A needle comes down here, seals, and sends its sample on; afterwards the same place is washed. Users should see dirt in it and lift it out by hand.

Datum: needle axis, and the tray floor on which the piece rests. The floor has a 12.2 mm hole with a 5 mm notch reaching 13 mm rearward. Two magnetic screw heads lie flush at 9.7 mm left and right. The tray's nearest wall is 13.8 mm from the axis. A plate holder passes at +8.2; below, 55 mm is free for this piece and its fitting.

The needle is 1.6 mm across and stops at -19.8 on a PTFE insert, 4.04 mm across, that fills -22.3 to -17.3. Sample leaves downward by a 1/4-28 flat-bottom fitting, whose ferrule presses with 200 N. Wash liquid leaves rearward by a 2.5 mm tube that must pass the notch. Needle force 7 N. Saline, diluted bleach. 400 a year.

To show dirt it must be clear, so it is turned from acrylic and polished. A 12 mm stem hangs in the hole; a 26.5 mm flange, 6.2 thick, rests on the tray and stays under the holder. Two magnets in 4.1 mm seats hold it on the screw heads, so it lifts out without tools.

From the top, a 60 degree cone with an 11 mm mouth guides the needle into a 4 mm bore. The bore is reamed, since the insert is pressed in at its end, and the room above the insert is the wash chamber. The drain, 2.6 mm for the glued tube, enters from the rear at -14.8, just above the insert, so little liquid stays behind.

Under the insert 5 mm of acrylic remains, with a 1 mm outlet. The ferrule's 200 N shears it with 200/(π x 4.3 x 5) = 3 MPa. The 1/4-28 port below is tapped 6 deep and 7.5 to its bottom.

The part in build123d (millimetres):

```python
"""Injection port. The origin is where the flange sits in the tray. Inside: lead-in cone, wash chamber with a side drain, a floor 5 thick under the seat, which bears the ferrule's 200 N, and a 1/4-28 outlet."""

import math
from build123d import *

DECK_Z = 164
DECK_T = 8
DECK_TOP = DECK_Z + DECK_T
TRAY_H = 8.5
TRAY_FLOOR = 2.3
PORT_D, PORT_STEM, PORT_Z, PORT_SEAT_Z, PORT_DRAIN_Z, MAGNET_X = 26.5, 12, 139.5, (152, 157), 159.5, 9.7
DRAIN_TUBE_D = 2.5
UNF = 6.35
UNF_CORE = 5.5
UNF_PORT = (6, 7.5)


def tan(degrees):
    return math.tan(math.radians(degrees))


def round_corners(face, corners):
    """The face with a radius at each corner (x, y, r)."""
    for x, y, r in corners:
        face = face.fillet_2d(r, [min(face.vertices(), key=lambda v: math.hypot(v.X - x, v.Y - y))])
    return face


def outline(*points):
    """A face through corners (x, y) or (x, y, radius); ("arc", x, y) between two corners bows that side through a point."""
    edges, corners = [], [p for p in points if p[0] != "arc"]
    for k, p in enumerate(points):
        q, r = points[(k + 1) % len(points)], points[(k + 2) % len(points)]
        if p[0] != "arc":
            edges.append(Edge.make_three_point_arc(p[:2], q[1:], r[:2]) if q[0] == "arc" else Edge.make_line(p[:2], q[:2]))
    face = round_corners(Face(Wire(edges)), [p for p in corners if len(p) > 2 and p[2] > 0])
    return face if face.normal_at().Z > 0 else -face


def turned(*points, mode=Mode.ADD, on=Plane.XY):
    """Revolves a profile of (radius, height) corners about a plane's normal."""
    return revolve(on * (Plane.XZ * outline(*points)), axis=Axis(on.origin, on.z_dir), mode=mode)


def face_at(origin, normal, x_dir=None):
    return Plane(origin, x_dir=x_dir or ((0, 1, 0) if normal[0] else (1, 0, 0)), z_dir=normal)


def holes(points, normal, *steps, sink=0):
    """Holes that start at points (x, y, z) on a face with that normal: steps of (diameter, depth), and a 90 degree countersink."""
    profile = [(0, 0), *([(sink / 2, 0), (steps[0][0] / 2, (steps[0][0] - sink) / 2)] if sink else [(steps[0][0] / 2, 0)])]
    for k, (d, depth) in enumerate(steps):
        profile += [(d / 2, -depth), (steps[k + 1][0] / 2 if k + 1 < len(steps) else 0, -depth)]
    add([turned(*profile, mode=Mode.PRIVATE, on=face_at(p, normal)) for p in points], mode=Mode.SUBTRACT)


def lift(points, z, centre=(0, 0)):
    return [(centre[0] + x, centre[1] + y, z) for x, y in points]


UP = (0, 0, 1)
DOWN = (0, 0, -1)
REAR = (0, -1, 0)
TRAY_SCREWS = [(-MAGNET_X, 0), (MAGNET_X, 0)]
PORT_SEAT, PORT_BORE, PORT_MOUTH, PORT_OUTLET_D = DECK_TOP + TRAY_FLOOR, 4, 11, 1

top, low, r = TRAY_H - TRAY_FLOOR, PORT_Z - PORT_SEAT, PORT_STEM / 2
with BuildPart() as port:
    turned((0, top - PORT_MOUTH / 2 / tan(30)), (PORT_MOUTH / 2, top), (PORT_D / 2 - 0.6, top), (PORT_D / 2, top - 0.6), (PORT_D / 2, 0), (r, 0), (r, low + 0.5), (r - 0.5, low), (0, low))
    holes([(0, 0, top)], UP, (PORT_BORE, top + PORT_SEAT - PORT_SEAT_Z[0]), (PORT_OUTLET_D, top - low))
    holes([(0, 0, low)], DOWN, (UNF, UNF_PORT[0]), (UNF_CORE, UNF_PORT[1]))
    holes(lift(TRAY_SCREWS, 0), DOWN, (4.1, 2))
    holes([(0, -r, PORT_DRAIN_Z - PORT_SEAT)], REAR, (DRAIN_TUBE_D + 0.1, r))

result = port.part
```
